This panel closes a microscope's tower at the rear and carries its electrics. Datum in mm: centre x 0, bench z 0; the tower's rear edge is y 276, 299 wide, up to z 342.
- It rests on four 13 mm spacers over M4 threads at x ±128, z 16 and 334.
- Power supply, 480 g: M3 threads at x −56, z 171 and 249.
- Dimmer board: holes 90 x 40 apart round x 55, z 170.
- Mains inlet, 28 x 48, at x −100, z 70; lamp outlet, 16, at x 130, z 80. Their clips catch 1.5 behind the flange. Plugs push with 50 N.
- A 38 mm light tube passes at z 42. A lamp hood fixes at x ±47, z 42, its guard at x ±51, z 82.
- Drip tray: x ±80, z 321; 14 mm spout at x 110, z 311.5.
- Air must flow up and out through the tower's top, which is open at x ±66 from y 250 to the rear edge; fingers stay out.
- It must be earthed.
- 400 yearly.

A panel with this many openings suits laser cutting, which makes each one without a tool. I choose DC01 steel, folded and painted. It conducts, so one earth screw protects the whole panel, provided that a toothed washer under its nut bites through the paint to the steel.

The sheet is 1.5 mm thick because the clips of inlet and outlet catch 1.5 mm behind their flanges. The sides are folded forward and close the 13 mm gap to within 0.2 mm of the tower. These folds also stiffen the panel when a plug is pushed in. The lower edge is folded forward too, 290 mm wide and to within 0.2 mm of the tower. Without this fold the gap stays open there, and from below a finger can reach the mains inlet, 40 mm higher. Beside each end of the fold the corner stays open by 4.2 mm, so that the sheet can bend; that is too narrow for a finger.

The top is folded forward too and becomes the grille over the tower's opening. It has twenty slots, 4 mm wide, too narrow for a finger. Seven more slots low on the right let cool air in, so warm air can rise through the tower.

Dimmer board and lamp hood are fixed to six standoffs clinched into 4.2 mm holes, so nobody has to hold a nut behind the panel. A 40 mm hole clears the light tube by 1 mm all round, and a 15 mm hole takes the tray's spout.

The model, in FreeCAD:

```python
"""Rear cover. A 1.5 mm tray whose top flange is the vent grille. Here y 0 is the tower's rear edge, y 276 in the brief."""

import FreeCAD as App
import Part
from FreeCAD import Vector

Y, Z = Vector(0, 1, 0), Vector(0, 0, 1)
FLOOR = 5
REAR_DEPTH = 13
TOWER_TOP = 342
BEAM = 42  # height of the transmitted light's path
REAR_SCREWS = [(x, z) for x in (-128, 128) for z in (16, 334)]
BOARD, BOARD_HOLES = (55, 170), [(x, y) for x in (-45, 45) for y in (-20, 20)]
SUPPLY_SCREWS = [(-56, 171), (-56, 249)]
INLET = (-100, 70)
EARTH = (-70, 110)
LAMP_SOCKET = (130, 80)
HOOD_SCREWS = [(-47, BEAM), (47, BEAM)]
GUARD_POSTS = [(-51, 40), (51, 40)]
TRAY_SCREWS = [(-80, 321), (80, 321)]
SPOUT = (110, 311.5)

t, d, low, top = 1.5, REAR_DEPTH, FLOOR + 1, TOWER_TOP + 1


def slot(a, b, width, way):
    """A round-ended slot between the centres a and b, extruded by way."""
    end = (b - a).normalize() * (width / 2)
    side = (b - a).cross(way).normalize() * (width / 2)
    edges = [
        Part.LineSegment(a + side, b + side).toShape(),
        Part.Arc(b + side, b + end, b - side).toShape(),
        Part.LineSegment(b - side, a - side).toShape(),
        Part.Arc(a - side, a - end, a + side).toShape(),
    ]
    return Part.Face(Part.Wire(edges)).extrude(way)


def drill(diameter, centre):
    """A cutter through the rear wall at (x, z)."""
    x, z = centre
    return Part.makeCylinder(diameter / 2, t + 2, Vector(x, d - 1, z), Y)


# Rear wall and sides, with rounded bends
height = top - 3 - (low + t + 3)
outer = Part.makeBox(299, d + t - 0.2, height, Vector(-149.5, 0.2, low + t + 3))
outer = outer.makeFillet(2 * t, [e for e in outer.Edges
                                 if abs(e.CenterOfMass.x) > 149 and e.CenterOfMass.y > d + t - 0.01
                                 and e.Length > 300])
inner = Part.makeBox(296, d + 1, height + 2, Vector(-148, -1, low + t + 2))
inner = inner.makeFillet(t, [e for e in inner.Edges
                             if abs(e.CenterOfMass.x) > 147 and e.CenterOfMass.y > d - 0.01
                             and e.Length > 300])
tray = outer.cut(inner)

# Top flange
outer = Part.makeBox(290, d + t - 1, t + 3, Vector(-145, 1, top - 3))
outer = outer.makeFillet(2 * t, [e for e in outer.Edges
                                 if e.CenterOfMass.y > d + t - 0.01 and e.CenterOfMass.z > top + t - 0.01])
inner = Part.makeBox(292, d + 1, 4, Vector(-146, -1, top - 4))
inner = inner.makeFillet(t, [e for e in inner.Edges
                             if e.CenterOfMass.y > d - 0.01 and e.CenterOfMass.z > top - 0.01])
flange = outer.cut(inner)

# Lower fold, which keeps fingers from the mains inlet
outer = Part.makeBox(290, d + t - 0.2, t + 3, Vector(-145, 0.2, low))
outer = outer.makeFillet(2 * t, [e for e in outer.Edges
                                 if e.CenterOfMass.y > d + t - 0.01 and e.CenterOfMass.z < low + 0.01])
inner = Part.makeBox(292, d + 1, 4, Vector(-146, -1, low + t))
inner = inner.makeFillet(t, [e for e in inner.Edges
                             if e.CenterOfMass.y > d - 0.01 and e.CenterOfMass.z < low + t + 0.01])
fold = outer.cut(inner)

# Vent grille
right, left = Vector(116, 1, top), Vector(-116, 1, top)
grille = Part.Face(Part.Wire([
    Part.LineSegment(right, left).toShape(),
    Part.Arc(left, Vector(0, -53, top), right).toShape(),
])).extrude(Z * t)

body = tray.multiFuse([flange, fold, grille]).removeSplitter()

cuts = [slot(Vector(x, 4, top - 1), Vector(x, -44 + x * x / 260, top - 1), 4, Z * (t + 2))
        for x in range(-95, 96, 10)]

# Openings in the rear wall
board = [(BOARD[0] + x, BOARD[1] + z) for x, z in BOARD_HOLES]
cuts += [drill(40, (0, BEAM)), drill(16.2, LAMP_SOCKET), drill(15, SPOUT)]
cuts.append(Part.makeBox(28.2, t + 2, 48.2, Vector(INLET[0] - 14.1, d - 1, INLET[1] - 24.1)))
cuts += [drill(4.5, c) for c in (*REAR_SCREWS, EARTH)]
cuts += [drill(3.4, c) for c in SUPPLY_SCREWS + TRAY_SCREWS]
cuts += [drill(4.5, (x, BEAM + z)) for x, z in GUARD_POSTS]
cuts += [slot(Vector(x, d - 1, 25), Vector(x, d - 1, 60), 4, Y * (t + 2)) for x in range(66, 115, 8)]
cuts += [drill(4.2, c) for c in board + HOOD_SCREWS]  # for self-clinching standoffs

result = body.cut(cuts).removeSplitter()
Part.show(result)
```
